- Job: anchor two outside cables at the back of a rotary stage, and cover the wiring bay from above.
- Coordinates in mm: rotation axis at the origin, y to the rear, z from the mounting face.
- Housing: top at z 15, 70 wide, ends at y 137; the bay in it is 56 wide. M2.5 threads at x ±31.5, y 125.
- In front: a cover with a round back of 122.5 radius, standing above z 15.
- Behind: a connector panel to y 139, with jackposts to y 146. Cables leave at x ±16, z 9.
- Load: 100 N up or down at either cable's tie, and knocks from handling. It may flex but must not stay bent.
- Adds as little height as possible; must come off for repairs.
- Indoor use, 150 a year.

A tie must sit behind the panel, so its hole is at y 142, 17 mm behind the screw. With 100 N there the moment is 1,700 N mm. If only a 15 mm strip carries it, less the 2.9 mm screw hole, a 1 mm sheet sees about 840 MPa. Aluminium or soft steel would stay bent. Spring-hard 301 yields near 1,000 MPa, so it springs back, and 1 mm is thin enough.

Sheet this hard is best left flat, and a plain laser-cut plate does the job. It is 70 wide, like the housing, and ends at y 148.5, 2.5 past the jackposts, so a knock from above meets the tab first. The rear corners have a radius of 8.

The front edge follows the cover's round back with 0.3 of clearance. Two 5.5 mm holes, 60 apart, take the cable ties. The plate is tumbled to take off sharp edges, then blackened.

The part in FreeCAD (millimetres):

```python
"""Rear tab. Its underside is z 0 here; in the stage it lies on the housing's top, at z 15."""

import FreeCAD as App
import Part
from FreeCAD import Vector

CUT_PLAY = 0.3  # round each laser-cut edge
SCREW = 2.5  # the usual screw of the stage
TAB_W, TAB_T, TAB_END_Y, TAB_CORNER_R = 70, 1, 148.5, 8
TAB_HOLE_X, TAB_HOLE_Y, TAB_HOLE_D = 30, 142, 5.5
REAR_SCREW_X = 31.5
TAB_SCREW_Y = 125
COVER_R = 122.5
CLEAR = {2: 2.4, 2.5: 2.9, 3: 3.4}


def pair(x, y):
    return [(-x, y), (x, y)]


TAB_HOLES = pair(REAR_SCREW_X, TAB_SCREW_Y)


def holes(points, d):
    return [Part.makeCylinder(d / 2, TAB_T, Vector(x, y, 0)) for x, y in points]


plate = Part.makeBox(TAB_W, TAB_END_Y, TAB_T, Vector(-TAB_W / 2, 0, 0))
corners = [
    e
    for e in plate.Edges
    if e.CenterOfMass.y > TAB_END_Y - 0.01 and abs(e.CenterOfMass.z - TAB_T / 2) < 0.01
]
plate = plate.makeFillet(TAB_CORNER_R, corners)
tab = plate.cut(Part.makeCylinder(COVER_R + CUT_PLAY, TAB_T))
# for the ties that relieve the outside cables
tab = tab.cut(holes(pair(TAB_HOLE_X, TAB_HOLE_Y), TAB_HOLE_D))
tab = tab.cut(holes(TAB_HOLES, CLEAR[SCREW]))

result = tab
Part.show(result)
```
